The shell is the floor and back of a digging bucket that carries 150 kg of wet sand, about 0.08 m³.

Measure back and up from the lower rear edge of the cutting edge, a steel bar 10 thick and 120 deep that lies ahead of the floor, flush underneath. Flat side plates close the bucket; their inner faces are 938 apart. The hitch bears on the back's outer face. That face starts 460 back and 50 up, and leans 25° forward from vertical. Along it, a locking bar is welded on at 12 and a hooking ledge at 247.

Prying puts 5 kN on the cutting edge; the side plates carry most of it to the hitch. Sand slides over every inner face, and must not pack in the corners. Sixty a year.

One sheet can make floor, heel and back, with no seam where the sand slides. It is S355, 4 mm, laser-cut and bent, then welded to its neighbours.

The floor runs 410 back from the cutting edge. A facet at 45° then rises to the start of the hitch face. A single fold would close the corner to 65°, where wet sand packs; two folds of 45° and 70° open it. Their inside radius is 8, twice the thickness.

The back is 312 long, 65 beyond the ledge. Its top has a notch 32 deep, 540 wide at the top and 430 at the bottom. Struck from there to the cutting edge, the bucket holds 0.08 m³.

150 kg spread over the floor is 3.8 kPa. As a strip spanning 410 mm, the 4 mm sheet sees about 30 MPa. Prying would overload this sheet alone, so its side edges are welded to the side plates.

The part in build123d (millimetres):

```python
"""Bucket shell. x points to the rear, z up, and y = 0 is the middle; the cutting edge's lower rear edge lies at x = -867, z = 3."""

import math
from build123d import *

HEEL, BACK_LEAN, BACK_L = (-407, 53), 25, 312
BUCKET_Y = 475
BUCKET_Z = 3
BUCKET_SIDE_T = 6
SHELL_T = 4
SHELL_R = 8
SHELL_Y, HEEL_FOOT = BUCKET_Y - BUCKET_SIDE_T, (HEEL[0] - HEEL[1] + BUCKET_Z, BUCKET_Z)
NOTCH_TOP, NOTCH_BOTTOM, NOTCH_DEPTH = 270, 215, 32
EDGE_X = -987
EDGE_W = 120
Y = Vector(0, 1, 0)


def polar(centre, r, angle):
    return centre[0] + r * math.cos(math.radians(angle)), centre[1] + r * math.sin(math.radians(angle))


def heading(a, b):
    return math.degrees(math.atan2(b[1] - a[1], b[0] - a[0]))


def tangent(a, b):
    """The direction from the centre of circle a (x, y, r) to where a taut line leaves it for circle b."""
    return heading(a, b) - 90 - math.degrees(math.asin((b[2] - a[2]) / math.dist(a[:2], b[:2])))


def on_back(s, n=0):
    """(x, z) of a point s up the bucket's back and n behind it."""
    return polar(polar(HEEL, s, 90 + BACK_LEAN), n, BACK_LEAN)


def wrap(*nodes):
    """The face inside a taut line that runs anticlockwise round corners (x, y) and circles (x, y, r); a negative r is a hollow."""
    nodes = [(*n, 0)[:3] for n in nodes]
    runs = [tangent(a, b) for a, b in zip(nodes, nodes[1:] + nodes[:1])]
    edges = []
    for k, node in enumerate(nodes):
        before, after, following = runs[k - 1], runs[k], nodes[(k + 1) % len(nodes)]
        if node[2]:
            turn = (after - before) % 360 - 360 * (node[2] < 0)
            edges.append(Edge.make_three_point_arc(*[polar(node, node[2], before + turn * f) for f in (0, 0.5, 1)]))
        edges.append(Edge.make_line(polar(node, node[2], after), polar(following, following[2], after)))
    return Face(Wire(edges))


def folded(points, t, r):
    """The section of a sheet t thick that lies on the left of a line through points, with inside bend radius r."""
    ways = [heading(a, b) for a, b in zip(points, points[1:])]
    turns = [0, *[(b - a + 180) % 360 - 180 for a, b in zip(ways, ways[1:])], 0]
    ways = ways[:1] + ways
    near, far = [], []
    for point, way, turn in zip(points, ways, turns):
        if not turn:
            near.append(point)
            far.append(polar(point, t, way + 90))
            continue
        radius = r + t if turn > 0 else -r
        centre = polar(point, radius / math.cos(math.radians(turn / 2)), way + 90 + turn / 2)
        near.append((*centre, radius))
        far.append((*centre, t - radius))
    return wrap(*near, *far[::-1])


def back_plane():
    """The outer face of the bucket's back: X across, Y up the back, Z away from it."""
    lean = math.radians(BACK_LEAN)
    return Plane((HEEL[0], 0, HEEL[1]), x_dir=Y, z_dir=(math.cos(lean), 0, math.sin(lean)))


with BuildPart() as part:
    with BuildSketch(Plane.XZ):
        add(folded([(EDGE_X + EDGE_W, BUCKET_Z), HEEL_FOOT, HEEL, on_back(BACK_L)], SHELL_T, SHELL_R))
    extrude(amount=SHELL_Y, both=True)
    with BuildSketch(back_plane()):
        add(wrap((-NOTCH_TOP, BACK_L), (-NOTCH_BOTTOM, BACK_L - NOTCH_DEPTH), (NOTCH_BOTTOM, BACK_L - NOTCH_DEPTH), (NOTCH_TOP, BACK_L)))
    extrude(amount=-SHELL_T, mode=Mode.SUBTRACT)

result = part.part
```
